Outer wall of a round robot vacuum cleaner. It floats on the body and takes every knock. Datum: centre and floor; angles from the nose.

- It moves 4 mm back and swings 0.74° each way about a peg at the tail, at radius 152.4.
- It glides on a fixed land at z 80.9, out to radius 146.5. A top disc of radius 138 stands inside it.
- The body reaches radius 149 up to z 78.5, 154 at 0 and ±67° up to z 27, 155 at ±46° up to z 34.5, 156 at the flanks (±82°) up to z 30, and 158 at the tail up to z 27.
- A lower ring meets it at z 24, with ten 2.2 mm screws from below at radius 156.5, ±13, 38, 97.5, 131 and 164°, up to z 29.5. Inside the wall it carries two cams (±7 to 11°, out to radius 158, up to z 31) and two spring posts (±94°, out to radius 154, up to z 29).
- A rubber strip (z 24–31) and a window (z 31–64), both seated 2 mm deep, run round the nose to 9 mm ahead of centre.
- Infrared parts look out at 0, ±5.6, ±24 and ±45°, z 46–63.
- Up to 6 l/s of exhaust leaves between 137 and 164° on both sides.
- 50,000 a year.

PC-ABS takes knocks and gives a clean face. The outer wall leans in by 2 degrees, which is also its draft.

The wall is 4 mm thick in front, because strip and window take half of it. It thins to 2.8 mm behind and to 1.8 mm at the exhaust. There each flank has 35 holes, all parallel, so one slide makes a whole grid. The holes give about 420 mm² a side, or 7 m/s at 3 l/s. Another slide makes the window's recess and the openings for the infrared parts.

The rim laps 2.5 mm over the land with 0.1 mm of play. Its flat underside reaches out to radius 151, so at the nose it clears the land's edge when pushed back by 4 mm. Ten slim columns take the screws. They are 4.4 to 4.6 mm thick and end at z 35, 2 mm above their holes; lifters in the core free their tops. Columns up to the rim would need no lifters, but they would grow to 5.5 mm and leave sink marks on the outer face: a rib should be at most about 60% of its wall, which is 1.7 mm on the bare 2.8 mm wall behind and 2.4 mm on the bare 4 mm wall above the window. So the six behind join the wall through webs of 1.4 to 1.6 mm; strip and window cover the marks of the four in front. The gate sits under the nose, where the lower ring hides it.

CAD program (build123d, mm):

```python
"""Bumper shell."""

import math
from build123d import *

SIDES = (1, -1)  # left, right
DRAFT, LEAD_IN = 0.6, 0.3
CORNER_R = 1.3
RIB_ROOT_R = 0.6
PILOT_S = 1.7
BODY_R, HEIGHT = 163, 84
LEAN = 2  # of the outer wall, degrees
SHELL_WALL, REAR_WALL, VENT_WALL = 4, 2.8, 1.8  # in front, the window takes half of the wall
RING_Z = 17
RING_R = 150
SEAM_Z, STRIP_TOP, WINDOW_TOP, SHOULDER_Z = 24, 31, 64, 79
COVE_Z = 75.3  # inside, the wall begins to run into the rim
RIM_R = 144
RIM_LAP = 2.5
RIM_STEPS, RIM_Z, RIM_RISE = (157.5, 153, 148.5), 80.8, 0.9
WINDOW_T, WINDOW_END, WINDOW_CORNER = 2, -9, 9
HAIRLINE_Y, HAIRLINE_W, HAIRLINE_T = -7.5, 0.4, 0.15  # runs up the flank behind the window
RING_SCREW_R = 156.5
RING_SCREW_BEARINGS = (13, 38, 97.5, 131, 164)
COLUMN_TOP, WEB_W = 35, 1.4  # lifters free the columns' tops; with its draft a web stays under 60% of the rear wall
VENT_FIRST, VENT_STEP = 139.7, 3.4
VENT_WIDTHS = (5.5, 5.5, 5, 4.5, 4, 3.5, 3)  # across x
VENT_Z, VENT_PITCH, VENT_H, VENT_ROWS = 41.8, 5.8, 2.8, 5
EYE_TOP = 62.8
EYE_OPENINGS = ((-7, 7, 53.8), (12, 30, 46), (57, 73, 53.8), (104, 140, 46))  # from x, to x, sill
BUMPER_TRAVEL = 4
PANEL_Z = 81
FLANGE_R = 149


def tan(degrees):
    return math.tan(math.radians(degrees))


def step(start, length, angle):
    return start[0] + length * math.cos(math.radians(angle)), start[1] + length * math.sin(math.radians(angle))


def bearing(radius, angle):
    return step((0, 0), radius, angle - 90)


def mirrored(*points):
    return [(side * x, y) for x, y in points for side in SIDES]


RING_SCREWS = mirrored(*[bearing(RING_SCREW_R, angle) for angle in RING_SCREW_BEARINGS])


def shell_r(z):
    return BODY_R - (z - SEAM_Z) * tan(LEAN)


def rect(x0, x1, y0, y1, corner=0):
    with BuildSketch() as sketch:
        with Locations(((x0 + x1) / 2, (y0 + y1) / 2)):
            Rectangle(abs(x1 - x0), abs(y1 - y0))
        if corner:
            fillet(sketch.vertices(), corner)
    return sketch.sketch


def centred(at, width, depth, corner=0):
    return rect(at[0] - width / 2, at[0] + width / 2, at[1] - depth / 2, at[1] + depth / 2, corner)


def discs(points, diameter):
    with BuildSketch() as sketch:
        with Locations(*points):
            Circle(diameter / 2)
    return sketch.sketch


def disc(diameter, at=(0, 0)):
    return discs([at], diameter)


def polygon(*points):
    clockwise = sum((b[0] - a[0]) * (b[1] + a[1]) for a, b in zip(points, points[1:] + points[:1])) > 0
    with BuildSketch() as sketch:
        Polygon(*(points[::-1] if clockwise else points), align=None)
    return sketch.sketch


def sector(r0, r1, a0, a1):
    with BuildSketch() as sketch:
        with BuildLine():
            for radius in (r0, r1):
                CenterArc((0, 0), radius, a0 - 90, a1 - a0)
            for angle in (a0, a1):
                Line(bearing(r0, angle), bearing(r1, angle))
        make_face()
    return sketch.sketch


def prisms(outlines, z0, z1, draft=DRAFT, plane=Plane.XY):
    """Solids on outlines that lie at z0 of the plane and narrow by the draft on their way to z1."""
    solids = []
    for face in (face for outline in (outlines if isinstance(outlines, list) else [outlines]) for face in outline.faces()):
        solid = Solid.extrude(Pos(0, 0, z0) * face, (0, 0, z1 - z0))
        if draft:
            walls = [wall for wall in solid.faces() if abs(wall.normal_at().Z) < 1e-6]
            solid = solid.draft(walls, Plane((0, 0, z0), z_dir=(0, 0, z1 - z0)), draft)
        solids.append(plane * solid)
    return solids


def pad(outlines, z0, z1, draft=DRAFT, plane=Plane.XY):
    add(prisms(outlines, z0, z1, draft, plane))


def turned(*profile, at=(0, 0)):
    """The solid that a profile of (radius, z) gives about an upright axis."""
    return Pos(*at) * Solid.revolve((Plane.XZ * polygon(*profile)).face(), 360, Axis.Z)


def bores(points, diameter, z0, z1, draft=DRAFT, plane=Plane.XY):
    """Cored holes of that diameter at their mouth z0, where they have a lead-in."""
    radius, way = diameter / 2, math.copysign(1, z1 - z0)
    profile = (0, z0), (radius + LEAD_IN, z0), (radius, z0 + way * LEAD_IN), (radius - (abs(z1 - z0) - LEAD_IN) * tan(draft), z1), (0, z1)
    add([plane * turned(*profile, at=at) for at in points], mode=Mode.SUBTRACT)


def inside_corners(part):
    """The edges at which two faces meet in a sharp inside corner."""
    sides = {}
    for face in part.faces():
        for edge in face.edges():
            sides.setdefault(edge, []).append((face.normal_at(edge @ 0.5), edge % 0.5))
    return ShapeList(edge for edge, ((normal, along), *other) in sides.items() if other and normal.cross(other[0][0]).dot(along) < -0.5)


def at_height(edges, z):
    return edges.filter_by(lambda edge: abs(edge.center().Z - z) < 0.01)


def shell_skin(inner, outer):
    """The layer of the outer wall between two distances from its face."""
    return turned(*[(shell_r(z) + out, z) for z, out in ((RING_Z, inner), (RING_Z, outer), (HEIGHT, outer), (HEIGHT, inner))])


def window_zone(z0, z1, inset=0):
    """The window as it is seen from the side, drawn right across the robot."""
    with BuildSketch() as side_view:
        add(rect(-BODY_R - 30, WINDOW_END - inset, z0, z1))
        if z1 > STRIP_TOP:
            fillet(side_view.vertices().group_by(Axis.Y)[-1].sort_by(Axis.X)[-1], WINDOW_CORNER)
    return prisms(side_view.sketch, -BODY_R - 30, BODY_R + 30, 0, Plane.YZ)[0]


def vent_pins(side):
    """The 35 holes of one grid, all along y; every other row stands half a step further back."""
    pins = []
    for row in range(VENT_ROWS):
        for k, width in enumerate(VENT_WIDTHS):
            x, y = bearing(BODY_R, side * (VENT_FIRST + (k + row % 2 / 2) * VENT_STEP))
            pins += prisms(centred((x, VENT_Z + row * VENT_PITCH), width, VENT_H, 0.6), 9 - y, -y - 6, 0, Plane.XZ)
    return pins


def eye_pins():
    """Openings for the infrared pairs and receivers in the wall behind the window."""
    spans = {(*sorted((side * x0, side * x1)), sill) for x0, x1, sill in EYE_OPENINGS for side in SIDES}
    return [prisms(rect(x0, x1, sill, EYE_TOP, 2), math.sqrt(RING_R ** 2 - max(-x0, x1) ** 2), BODY_R + 5, 0, Plane.XZ)[0] for x0, x1, sill in sorted(spans)]


rim = [(shell_r(SHOULDER_Z) - 1.3, RIM_Z)]
for k, radius in enumerate(RIM_STEPS):
    z = RIM_Z + k * RIM_RISE
    rim += [(radius + 0.9, z), (radius + 0.3, z - 0.4), (radius, z + RIM_RISE - 0.2), (radius - 0.4, z + RIM_RISE)]
with BuildPart() as shell:
    add(turned((BODY_R, SEAM_Z), (shell_r(SHOULDER_Z), SHOULDER_Z), *rim, (RIM_R + 0.4, rim[-1][1]), (RIM_R, rim[-1][1] - 0.4), (RIM_R - 0.05, PANEL_Z),
               (RIM_R + RIM_LAP + BUMPER_TRAVEL + 0.9, PANEL_Z), (FLANGE_R + BUMPER_TRAVEL + 1.1, 78.2), (156, 77.2), (shell_r(COVE_Z) - SHELL_WALL, COVE_Z), (BODY_R - SHELL_WALL, SEAM_Z)))
    fillet(at_height(inside_corners(shell.part), PANEL_Z), CORNER_R)
    # the wall is thinner behind the window's ends, and thinner again behind the grids
    rear_room = turned((0, SEAM_Z), (BODY_R - REAR_WALL, SEAM_Z), (shell_r(COVE_Z - 2.5) - REAR_WALL, COVE_Z - 2.5), (shell_r(COVE_Z) - SHELL_WALL, COVE_Z), (0, COVE_Z))
    add(prisms(sector(RING_R, BODY_R + 1, 90, 270), SEAM_Z, PANEL_Z)[0] & rear_room, mode=Mode.SUBTRACT)
    grids = [sector(RING_R, BODY_R, *sorted((side * (VENT_FIRST - 2.5), side * (VENT_FIRST + 22.9)))) for side in SIDES]
    add([zone & shell_skin(-2 * SHELL_WALL, -VENT_WALL) for zone in prisms(grids, SEAM_Z, VENT_Z + VENT_ROWS * VENT_PITCH - 2)], mode=Mode.SUBTRACT)
    # columns for the screws of the bottom ring: behind strip and window they join the wall at full width, elsewhere through webs
    column = disc(4.4, (0, -RING_SCREW_R))
    joint, web = [rect(-width / 2, width / 2, -RING_SCREW_R, -BODY_R + REAR_WALL - 0.1) for width in (4.4, WEB_W)]
    around = lambda outline, bearings: [Rot(0, 0, side * angle) * outline for angle in bearings for side in SIDES]
    pad(around(column + joint, RING_SCREW_BEARINGS[:2]) + around(web, RING_SCREW_BEARINGS[2:]), SEAM_Z, COLUMN_TOP, -DRAFT)
    fillet(inside_corners(shell.part).filter_by(lambda corner: any(corner.distance_to((*at, COLUMN_TOP)) < 5 for at in RING_SCREWS)), RIB_ROOT_R)
    pad(around(column, RING_SCREW_BEARINGS[2:]), SEAM_Z, COLUMN_TOP, -DRAFT)
    bores(RING_SCREWS, PILOT_S + 0.1, SEAM_Z, SEAM_Z + 9)
    add(shell_skin(-WINDOW_T, 5) & window_zone(SEAM_Z - 1, WINDOW_TOP), mode=Mode.SUBTRACT)
    add(shell_skin(-HAIRLINE_T, 5) & prisms(centred((0, HAIRLINE_Y), 3 * BODY_R, HAIRLINE_W), RING_Z, HEIGHT, 0)[0], mode=Mode.SUBTRACT)
    add([*eye_pins(), *vent_pins(1), *vent_pins(-1)], mode=Mode.SUBTRACT)

result = shell.part
```
